We need 120 of these a year: the plate that holds a hydraulic travel motor at the end of a track beam, two per machine, under water.

Datum is the motor's axis. The motor has an SAE A flange: pilot 82.55, four M12 screws on a 106.4 circle, one of them straight up. Its flange is 126 across and 18 thick, and the screws are 30 long. The beam's flat side, to which the plate is welded, begins 142 in front of the axis. It spans from 45 below the axis to 12 above; higher up the beam's bend begins. The rubber track passes round the axis at a radius of 120.

At its relief pressure the motor reacts with 680 N m, and its bearings bring 3.3 kN along the beam. A second bearing beyond the sprockets takes the tilting moment, so the pilot must sit true to the axis.

Torque has to pass from a bolt circle into a weld beside it, all in one plane, so a flat plate does the job. I take 12.7 mm S235: the screws reach 12 mm past the motor's flange, which gives one full diameter of thread.

The eye has a radius of 72 mm, leaving about 31 mm round the pilot and staying well inside the track. Straight tangents run from it to a root 57 mm high, which overlaps the beam by 73 mm and stops where the bend starts. At the beam's end the plate is 88 mm high: 680 N m over 12.7 × 88²/6 mm³ is about 42 MPa, and the pull adds 3.

The outline is laser-cut with the pilot hole undersize. Pilot, to 82.6 mm, and threads are then finished in one set-up, because their common centre is what keeps the shaft true.

The model, in build123d:

```python
"""Motor plate."""

import math
from build123d import *

T13 = 12.7
Z = Vector(0, 0, 1)
BELT_T = 13
TREAD_T = 12
WHEEL_R = 120
AXLE_Z = WHEEL_R + BELT_T + TREAD_T
BEAM_Z = (100, 172)
ORBIT_PILOT = 82.55
ORBIT_PCD = 106.4


def polar(radius, degrees, centre=(0, 0)):
    return centre[0] + radius * math.cos(math.radians(degrees)), centre[1] + radius * math.sin(math.radians(degrees))


def lug(centre, radius, *base):
    """A round eye with tangents to the ends of its base, which runs counter-clockwise."""
    c, touch = Vector(*centre), []
    for p, s in ((Vector(*base[-1]), 1), (Vector(*base[0]), -1)):
        touch.append(c + (p - c).normalized().rotate(Axis.Z, s * math.degrees(math.acos(radius / (p - c).length))) * radius)
    tip = c + (touch[1] - touch[0]).cross(Z).normalized() * radius
    line = [touch[1], *(Vector(*p) for p in base), touch[0]]
    return Face(Wire([*(Edge.make_line(a, b) for a, b in zip(line, line[1:])), Edge.make_three_point_arc(touch[0], tip, touch[1])]))


def holes(d, places):
    """Cuts round holes in the sketch that is being drawn."""
    with Locations(*places):
        Circle(d / 2, mode=Mode.SUBTRACT)


with BuildPart() as plate:
    with BuildSketch(Plane.YZ):
        add(lug((0, 0), 72, (-215, 157 - AXLE_Z), (-215, BEAM_Z[0] - AXLE_Z)))
        holes(ORBIT_PILOT + 0.05, [(0, 0)])
        holes(12, [polar(ORBIT_PCD / 2, 90 * k) for k in range(4)])
    extrude(amount=T13 / 2, both=True)

result = plate.part
```
